Please design the floor of a benchtop vacuum oven's cabinet, 300 a year. Datum: middle of the underside's rear edge; x to the operator's left, y toward the door, z up.

- Deck: four feet with 4.5 mm holes at x ±214, y 36 and 333; its legs' outer faces are at x ±225. Oven and trays, 60 kg, put 147 N on each.
- Stick-on pads, 36 mm across, underneath at x ±206, y 40 and 355.
- Control panel: 4.5 mm holes at x 0 and ±200, y 363. It is 453.8 mm wide, and its folded ends start at y 356.
- Fuse recess: 4.5 mm holes at x -214, y 100 and 160.
- M4 earth points at (40, 90), (140, 150) and (-170, 45).
- Shell: inner faces 454.6 mm apart, ST4.2 screws at y 75, 185 and 295, z 10. Its rear lips begin at x ±208.5.
- Rear panel: hooks 12 mm under the rear edge.

The bay stays under about 50 °C.

Deck, control panel and fuse recess bolt to this floor, and the shell is lowered over it. I laser cut it from 1.2 mm DC01, fold three edges, press in the studs and then powder coat it.

Each leg's foot lies at least partly over a pad, so its 147 N has a short way to the bench and thin sheet is enough.

At 453.8 mm wide, the base leaves 0.4 mm a side inside the shell for paint and folding scatter. The side folds are 20 mm high and take the shell's screws in 3.2 mm pilot holes. They stop at y 353, 3 mm short of the control panel's folded ends. The front stays flat, so that the panel's lower flange can lie on it.

The rear fold is 411 mm wide and fits between the shell's lips with 3 mm each side. Small flat ears close the corners beside it.

Twelve 4 mm holes take pressed-in M4 studs. These sit flush below, which matters because the pads cover four of them. They go in before the coat, with their threads masked: the three earth points are joined through the sheet, and paint in the holes could part them from it.

CAD program (FreeCAD, mm):

```python
"""Base. Origin: the middle of the underside's rear edge."""

import math

import FreeCAD as App
import Part
from FreeCAD import Vector

WIDTH = 457
DEPTH = 381  # rear lips to front face
SHEET = 1.2  # cabinet sheet; every fold has an inside radius of one thickness
INNER_W = WIDTH - 2 * SHEET
SHELL_PLAY = 0.4
CHASSIS_W = INNER_W - 2 * SHELL_PLAY
LIP = 20
FOLD_END = 3  # where a fold stops short of the one that meets it
PAD_T = 3
DECK_LEG = 40
DECK_FROM, DECK_TO = 16, 353  # the legs' outer edges
DECK_STUDS = [(x, y) for x in (-214, 214) for y in (DECK_FROM + DECK_LEG / 2, DECK_TO - DECK_LEG / 2)]
FLANGE_Y = DEPTH - 18  # line of the fastenings in the front flanges
PANEL_STUDS = [(x, FLANGE_Y) for x in (-200, 0, 200)]
RECESS, RECESS_X, RECESS_Y = (96, 80, 20), -204, 130  # a pan for fuses and cut-out in the right side: sizes, and where its floor stands
RECESS_STUDS = [(RECESS_X - RECESS[2] / 2, RECESS_Y + s * 30) for s in (-1, 1)]
CHASSIS_STUDS = DECK_STUDS + PANEL_STUDS + RECESS_STUDS
SIDE_SCREW_Z, SIDE_SCREW_Y = 13, (75, 185, 295)  # shell to base
EARTH_STUDS = [(40, 90), (140, 150), (-170, 45)]  # for the cord, the chamber's lead and the shell's
TAP_PILOT = 3.2
CLINCH_HOLE = 4


def outline(*corners):
    """A face through square corners (point, radius); the last corner is sharp."""
    edges = []
    last = corners[-1][0]
    for k, (p, radius) in enumerate(corners):
        if radius:
            a = (corners[k - 1][0] - p).normalize() * radius
            b = (corners[(k + 1) % len(corners)][0] - p).normalize() * radius
            middle = p + (a + b) * (1 - math.sqrt(0.5))
            edges.append(Part.LineSegment(last, p + a).toShape())
            edges.append(Part.Arc(p + a, middle, p + b).toShape())
            last = p + b
        else:
            edges.append(Part.LineSegment(last, p).toShape())
            last = p
    return Part.Face(Part.Wire(edges))


def folded(points, t, normal):
    """The section of a sheet with square folds to the left: one face follows the points, and the metal lies to their left, seen against the normal."""
    lefts = [normal.cross((b - a).normalize()) * t for a, b in zip(points, points[1:])]
    near, far = [], []
    for k, p in enumerate(points):
        q = sum(lefts[max(k - 1, 0):k + 1], Vector(p))
        end = k in (0, len(lefts))
        near.append((p, 0 if end else 2 * t))
        far.append((q, 0 if end else t))
    return outline(*near, *reversed(far))


half, rear, front = CHASSIS_W / 2, WIDTH / 2 - LIP - 3, CHASSIS_W / 2 - FOLD_END

pan = folded(
    [Vector(x, DECK_FROM, z) for x, z in ((-half, LIP), (-half, 0), (half, 0), (half, LIP))],
    SHEET, Vector(0, -1, 0)
).extrude(Vector(0, DECK_TO - DECK_FROM, 0))
rear_lip = folded(
    [Vector(-rear, y, z) for y, z in ((0, LIP), (0, 0), (LIP, 0))],
    SHEET, Vector(1, 0, 0)
).extrude(Vector(2 * rear, 0, 0))
flange = Part.makeBox(2 * front, DEPTH - 1 - DECK_TO, SHEET, Vector(-front, DECK_TO, 0))
# ears that close the rear corners
ears = [
    Part.makeBox(front - rear - 1.5, DECK_FROM - 2 * SHEET, SHEET, Vector(x, 2 * SHEET, 0))
    for x in (-front, rear + 1.5)
]
base = pan.multiFuse([rear_lip, flange] + ears).removeSplitter()

holes = [
    Part.makeCylinder(CLINCH_HOLE / 2, SHEET + 2, Vector(x, y, -1))
    for x, y in CHASSIS_STUDS + EARTH_STUDS
]
holes += [
    Part.makeCylinder(TAP_PILOT / 2, CHASSIS_W + 2, Vector(-half - 1, y, SIDE_SCREW_Z - PAD_T), Vector(1, 0, 0))
    for y in SIDE_SCREW_Y
]
base = base.cut(holes)

result = base
Part.show(result)
```
